- Holds a servo motor, shaft down, over a greased strain-wave reducer in a robot's elbow, and centres the one on the other.
- Datum: the top of the arm's deck, on the elbow axis.
- Motor: face 12 mm above the deck, 50 mm pilot 3 mm high, four M4 on 70 mm, 17 mm shaft journal.
- Reducer: face 6.5 mm below the datum, with a 54 mm H7 pilot bore 4.5 mm deep. The deck's own hole is 54.2 mm.
- Deck: four M4 threads on 76 mm. A 3 mm dowel stands 3.75 mm out of it, on a 62 mm circle, in line with one thread.
- Motor torque peaks at 1.9 N m, at 3,750 rpm.
- Grease must reach neither motor nor deck.
- 2,000 a year.

Motor and reducer must share one axis, so their two pilots belong on one turned piece. I take 6061-T6 bar.

The flange is 86 mm across and 12 mm thick, which sets the motor's height. A 50 mm recess, 3.3 mm deep, centres the motor. The spigot is 53.98 mm in diameter and 10.7 mm long: it passes the 6.5 mm deck and enters the reducer by 4.2 mm, just short of the bore's floor. It clears the deck's hole, so only the reducer locates it.

An O-ring groove near the spigot's tip lies inside the reducer's bore. It is 1.15 mm deep for 1.5 mm cord, a squeeze of 23%. A 28 × 5 mm bore takes a lip seal on the motor's journal.

The dowel gets a 4.5 mm hole, the same as the screws, so that it can't fight the spigot. The motor's M4 threads are blind, 7 mm deep, and give grease no way through.

The model, in CadQuery:

```python
"""Elbow adapter, drawn upside down: z = 0 is the motor's face, +Z points down to the reducer, and the deck's top lies at z = 12."""

import math
import cadquery as cq

CLOSE_FIT = 0.02
LEAD_IN = 0.5
PITCH = {3: 0.5, 4: 0.7, 5: 0.8, 6: 1, 10: 1.5, 25: 1.5}
CLEAR = {3: 3.4, 4: 4.5, 5: 5.5, 6: 6.6, 10: 11}
GLAND_WIDE = 2
GLAND_DEEP = 1.15


def circle_of(diameter, count, start=0):
    return [(diameter / 2 * math.cos(a), diameter / 2 * math.sin(a)) for a in (math.radians(start + 360 * k / count) for k in range(count))]


SIZE_20 = dict(pilot=54, spline_pin=circle_of(62, 1))
FRAME_60 = dict(pilot=50, bolts=circle_of(70, 4, 45))
ADAPTER_THICK = 12
ADAPTER_SEAL = (28, 5)
ADAPTER_RECESS = 3.3
ADAPTER_LIP = 20
SPIGOT_WALL = 5
ELBOW_SPIGOT = 10.7
ELBOW_ADAPTER_D = 86
ELBOW_ADAPTER_BOLTS = circle_of(76, 4)
MOTOR_THREAD = 7


def half_section(points):
    """Corners (radius, z), revolved about Z."""
    return cq.Workplane("XZ").polyline(points).close().revolve(360, (0, 0), (0, 1))


def pilot_depth(size, thread):
    return thread + 1.5 * PITCH[size] + 0.25


def tapped(size, thread):
    """A blind tapped hole up from z = 0, with the drill's point."""
    d, depth = size - PITCH[size], pilot_depth(size, thread)
    return half_section([(0, 0), (size / 2, 0), (size / 2, thread), (d / 2, thread), (d / 2, depth), (0, depth + 0.3 * d)])


def adapter_section(outer, spigot, long):
    """Motor recess and seal bore inside; outside, a spigot with an O-ring that centres it in the circular spline."""
    face, top, r, c = ADAPTER_THICK, ADAPTER_THICK + long, (spigot - CLOSE_FIT) / 2, LEAD_IN
    motor, seal, lip, well = FRAME_60["pilot"] / 2, ADAPTER_SEAL[0] / 2, ADAPTER_LIP / 2, spigot / 2 - SPIGOT_WALL
    groove, land = spigot / 2 - GLAND_DEEP, top - 1.4
    return [(motor + c, 0), (outer / 2 - c, 0), (outer / 2, c), (outer / 2, face - c), (outer / 2 - c, face), (r, face),
            (r, land - GLAND_WIDE), (groove, land - GLAND_WIDE), (groove, land), (r, land), (r, top - c), (r - c, top), (well, top), (well, face),
            (seal + c, face), (seal, face - c), (seal, face - ADAPTER_SEAL[1]), (lip, face - ADAPTER_SEAL[1]), (lip, ADAPTER_RECESS), (motor, ADAPTER_RECESS), (motor, c)]


ELBOW_ADAPTER = (ELBOW_ADAPTER_D, SIZE_20["pilot"], ELBOW_SPIGOT)
ELBOW_HOLES = ELBOW_ADAPTER_BOLTS + SIZE_20["spline_pin"]

clearance_holes = cq.Workplane("XY").pushPoints(ELBOW_HOLES).circle(CLEAR[4] / 2).extrude(ADAPTER_THICK)
motor_hole = tapped(4, MOTOR_THREAD).val()
motor_holes = cq.Workplane("XY").pushPoints(FRAME_60["bolts"]).eachpoint(lambda loc: motor_hole.moved(loc))

flange = half_section(adapter_section(*ELBOW_ADAPTER)).cut(clearance_holes).cut(motor_holes)

result = flange
```
